For a toy's hand switch we need the rear shell, which also hangs the switch on its stand. Datum: lever pivot on the front face; y up, z toward the user, mm.

Front shell: 18 x 24, rim at z −6.7, walls 1.2. It offers peg holes of 1.75 at (±7.1, 10.1), a top window whose rear edge is at z −3.5, and sides open for y ±4.7. Screws 1.7 x 10 come through at (±7.1, −9.1), heads seated at z −1.5.

Board: 1 thick, front at z −6.7, inside both shells. Two sockets stand behind it, each 4.5 high and 3.7 deep, at y ±2.35; plugs enter from −x. The lever's rotor presses spring contacts on the board's front, and its 1.8 stub comes through at the pivot to z −8.2.

Stand: a plate 2.3 thick, with its underside at y 9.7 and its front edge at z −9.25. Two vertical 4 mm rivets at x ±6, z −12 come down through it and catch 3 below. A second plate lies on it and on the switch, at y 12, and the switch's foot is on the table, at y −12.

A hand pushes the lever up or down with 10 N, 27 from the pivot and at z 1.7. Volume: 20,000 yearly.

The shell carries the board, takes the plugs, and bears the hand's push. Injection-moulded ABS suits its snap hook and self-cut screw holes.

A shallow tray ends at z −9.2. The sockets need more depth, so a hump 11.8 mm high reaches z −12.8 and leaves them 0.2 mm behind. One window in its side admits both plugs. Small posts support the board, one of them behind the rotor.

Two ears, 3 mm thick, lie under the stand's plate. The push makes 270 N·mm; over rivets 12 mm apart that is 22.5 N each, which at 2.8 mm from tray to rivet bends an ear with 63 N·mm. The push itself adds 5 N per ear, 10.9 mm in front of the tray's back: 55 N·mm more. On a section of 5.9 x 3 mm the worse ear sees about 13 MPa. The rivet's hole leaves only 1.9 x 3 mm, and there the push, 13.7 mm in front, bends each ear with 69 N·mm: about 24 MPa, even without help from the table and the upper plate. That is some 60% of what ABS bears.

Two pegs locate the top and a hook holds it shut, so screws are needed only at the bottom. The hook is 1 mm thick and 4.6 mm long. It bends 0.45 mm to enter, a strain of about 3%, acceptable for a joint closed once. Tongues rise into the front's open sides.

CAD program (CadQuery, mm):

```python
"""Switch back. A tray for the board, a hump over its sockets, two ears that lie under the stand's plate, and a hook that holds the top shut"""

import math
import cadquery as cq

PITCH = 6
T = 3
HOLE = 4
CBORE_DEPTH = 0.7
WEB = T - CBORE_DEPTH  # thickness of the stand's plate, whose top is level with the shell's
DRAFT = 0.5
SCREW_PILOT = 1.4
BOSS_D = 3.8
BOARD_T = 1
SWITCH_W = 18
SWITCH_H = 24
SWITCH_WALL = 1.2
FOOT_W = 10.4
FOOT_H = 1
SIDE_GAP = 9.2
SWITCH_SCREWS = [(-7.1, -9.1), (7.1, -9.1)]
SWITCH_PEGS, PEG_D = [(-7.1, 10.1), (7.1, 10.1)], 1.6
HOOK_W, HOOK_T, HOOK_BARB, HOOK_PLAY = 3, 1, 0.45, 0.1  # the snap hook's width, thickness, catch and play
SWITCH_CATCH = -3.4
SWITCH_SPLIT, TRAY_BACK, HUMP_BACK, HUMP_H, HUMP_ROOM, EAR_Z = -6.7, -9.2, -12.8, 11.8, 9.5, -12  # z of the rim and of both backs, the hump's height outside and inside, and z of the rivets
BOARD_RESTS = [(-5.5, 6.4), (5.5, 6.4), (0, -8.4)]
ZH_H = 3.7
ZH_MOUTH = (3.5, 3.6, 2.4)


def drafted(width, height, z0, z1, places=((0, 0),), r=0, angle=DRAFT):
    """Level rectangles, with corners of radius r, raised or sunk from z0 to z1; they narrow on the way by the draft angle."""

    def outline(x, y, z, inset):
        plane = cq.Workplane("XY", origin=(x, y, z))
        if r:
            return plane.rect(width - 2 * r, height - 2 * r).offset2D(r - inset).val()
        return plane.rect(width - 2 * inset, height - 2 * inset).val()

    inset = abs(z1 - z0) * math.tan(math.radians(angle))
    solids = [cq.Solid.makeLoft([outline(x, y, z0, 0), outline(x, y, z1, inset)], True) for x, y in places]
    return cq.Workplane(obj=cq.Compound.makeCompound(solids))


def post(places, d, z0, z1, taper=0):
    """Round bosses or holes from z0 to z1, d across at z0."""
    radius, height = d / 2, abs(z1 - z0)
    way = cq.Vector(0, 0, math.copysign(1, z1 - z0))
    solids = []
    for x, y in places:
        foot = cq.Vector(x, y, z0)
        if taper:
            solids.append(cq.Solid.makeCone(radius, radius - height * math.tan(math.radians(taper)), height, foot, way))
        else:
            solids.append(cq.Solid.makeCylinder(radius, height, foot, way))
    return cq.Workplane(obj=cq.Compound.makeCompound(solids))


def hook(wall, root, catch):
    """A snap hook just inside a wall at y = wall. It runs along z from its root to its catch, and ends in a ramp"""
    face, way = wall - HOOK_PLAY, math.copysign(1, catch - root)
    tip = catch + way * 1.3
    return (
        cq.Workplane("YZ")
        .polyline([(face - HOOK_T - 0.08, root), (face, root), (face, catch), (wall + HOOK_BARB, catch), (wall + HOOK_BARB, catch + way * 0.2), (face - 0.1, tip), (face - HOOK_T + 0.05, tip)])
        .close()
        .extrude(HOOK_W / 2, both=True)
    )


def switch_room(z0, z1):
    """Inside both shells: what the walls, the screw bosses and the peg bosses leave."""
    screws = [(x + math.copysign(1, x), y - 1) for x, y in SWITCH_SCREWS]
    pegs = [(x + math.copysign(1, x), y + 1) for x, y in SWITCH_PEGS]
    return (
        drafted(SWITCH_W - 2 * SWITCH_WALL, SWITCH_H - 2 * SWITCH_WALL, z0, z1)
        .cut(drafted(8, 8, z0, z1, screws, 2.8, -DRAFT))
        .cut(drafted(BOSS_D + 2, BOSS_D + 2, z0, z1, pegs, BOSS_D / 2, -DRAFT))
    )


seat = SWITCH_SPLIT - BOARD_T

# ears
back = (
    drafted(PITCH - 0.1, T, TRAY_BACK, EAR_Z - PITCH / 2, [(side * PITCH, (SWITCH_H - T) / 2 - WEB) for side in (-1, 1)])
    .edges("<Z")
    .edges("|Y")
    .fillet(PITCH / 2 - 0.3)
)

# tray and hump
back = (
    back.union(drafted(SWITCH_W, SWITCH_H - FOOT_H, SWITCH_SPLIT, TRAY_BACK, [(0, FOOT_H / 2)], 0.4))
    .union(drafted(FOOT_W, SWITCH_H, SWITCH_SPLIT, TRAY_BACK))
    .union(drafted(SWITCH_W - 0.1, HUMP_H, TRAY_BACK, HUMP_BACK))
    .union(post(SWITCH_SCREWS, BOSS_D - 0.4, TRAY_BACK, HUMP_BACK, DRAFT))
    .cut(switch_room(SWITCH_SPLIT, TRAY_BACK + SWITCH_WALL))
    .cut(drafted(SWITCH_W - 2 * SWITCH_WALL, HUMP_ROOM, SWITCH_SPLIT, HUMP_BACK + SWITCH_WALL))
)

# tongues close the front's open sides up to z -3, and leave the rest to the rotor
tongues = [(side * (SWITCH_W - SWITCH_WALL - 0.05) / 2, 0) for side in (-1, 1)]
back = back.union(drafted(SWITCH_WALL - 0.05, SIDE_GAP - 0.2, SWITCH_SPLIT, -T, tongues))

# window for the two plugs
back = back.cut(
    cq.Workplane("XY", origin=(-SWITCH_W / 2, 0, seat - ZH_H / 2))
    .box(2 * SWITCH_WALL + 0.2, HUMP_ROOM - 0.2, ZH_MOUTH[2] + 0.6)
)

# the wall gives way to the hook
back = back.cut(
    cq.Workplane("XY", origin=(0, SWITCH_H / 2, TRAY_BACK + SWITCH_WALL))
    .box(HOOK_W + 2, 2 * SWITCH_WALL + 0.4, T, centered=(True, True, False))
)
back = back.union(hook(SWITCH_H / 2 - SWITCH_WALL, TRAY_BACK + SWITCH_WALL, SWITCH_CATCH))

back = (
    back.union(post([(2.5, 0)], 1.8, HUMP_BACK + SWITCH_WALL, seat, DRAFT))  # the board rests on these
    .union(post(BOARD_RESTS, 1.6, TRAY_BACK + SWITCH_WALL, seat))
    .union(post(SWITCH_PEGS, PEG_D, SWITCH_SPLIT, SWITCH_SPLIT + 2.5))
    .union(post(SWITCH_PEGS, PEG_D, SWITCH_SPLIT + 2.5, SWITCH_SPLIT + T, 30))
    .cut(post(SWITCH_SCREWS, SCREW_PILOT, SWITCH_SPLIT, HUMP_BACK + 0.8, DRAFT))
)

# rivet holes through the ears
back = back.cut(
    cq.Workplane("XZ", origin=(0, SWITCH_H / 2 - WEB, EAR_Z))
    .pushPoints([(-PITCH, 0), (PITCH, 0)])
    .circle(HOLE / 2)
    .extrude(T)
)

result = back
```
